Four of these posts stand between the two hub plates of a spraying drone and also hold its canopy, which makes 800 a year. Taking the post's axis on the lower plate's top face as datum, the upper plate lies 54 mm above, and an M3 screw comes through each plate on that axis; the canopy's inner face is 12.9 mm outward at the foot and leans inward at 3°, its wall is 2.1 mm thick, and its M3 screw enters square to the wall 12 mm up. A foam strip 2 mm high lies on the lower plate from 9 mm outward, the arms take the flight loads so that the post sees only its screws' tightening and the canopy's weight, and chemical mist may reach it.

Three M3 threads in a small post that must space two plates exactly call for metal, so this is 6061-T6, black anodised. The whole profile lies in one plane, so it can be milled flat from bar, 8 mm thick, and tapped in a jig.

The ends are 54 mm apart. The outer face leans at the canopy's 3°, so the thin wall lies flat on it when the screw is tightened and isn't pulled out of shape. The back is straight, 6 mm behind the axis.

At the foot, a 6 mm chamfer takes away the outer corner, which would otherwise stand on the foam strip. The side thread follows the canopy screw's slant. Its hole ends about 3.4 mm from the post's axis, so nearly 2 mm of metal is left between it and the vertical hole from below, which is 11 mm deep. The shape is the same on both sides, so one post serves all four places.

The part in CadQuery (millimetres):

```python
"""Hub post. Spaces the plates and takes a canopy screw; its foot clears the canopy's seal"""

from math import cos, radians, sin, tan
import cadquery as cq

TAP_DEPTH = {3: 11, 4: 13, 5: 14}  # of blind holes
HUB_APOTHEM = 153
HUB_GAP = 54  # between the plates
CANOPY_WALL = 2.1
CANOPY_DRAFT = 3
CANOPY_SEAL_W = 6
POST_R = 138
POST_BACK = 6
POST_T = 8
POST_SCREW_Z = 12


def skirt(z, inset=0):
    """A point of the canopy's side: distance from the centre, and height."""
    return HUB_APOTHEM - inset - z * tan(radians(CANOPY_DRAFT)), z


reach = lambda z: (skirt(z, CANOPY_WALL)[0] - POST_R, z)
draft = radians(CANOPY_DRAFT)

post = (
    cq.Workplane("XZ")
    .polyline([
        (-POST_BACK, 0),
        (reach(0)[0] - CANOPY_SEAL_W, 0),
        reach(CANOPY_SEAL_W * cos(draft)),
        reach(HUB_GAP),
        (-POST_BACK, HUB_GAP),
    ])
    .close()
    .extrude(POST_T / 2, both=True)
)

# Plate screws, from below and above
post = post.cut(cq.Workplane("XY").circle(1.5).extrude(TAP_DEPTH[3]))
post = post.cut(cq.Workplane("XY").workplane(offset=HUB_GAP).circle(1.5).extrude(-TAP_DEPTH[3]))

# Canopy screw, square to the canopy's side
canopy_side = cq.Plane(
    origin=(skirt(POST_SCREW_Z)[0] - POST_R, 0, POST_SCREW_Z),
    xDir=(0, 1, 0),
    normal=(cos(draft), 0, sin(draft)),
)
post = post.cut(cq.Workplane(canopy_side).circle(1.5).extrude(-TAP_DEPTH[3]))

result = post
```
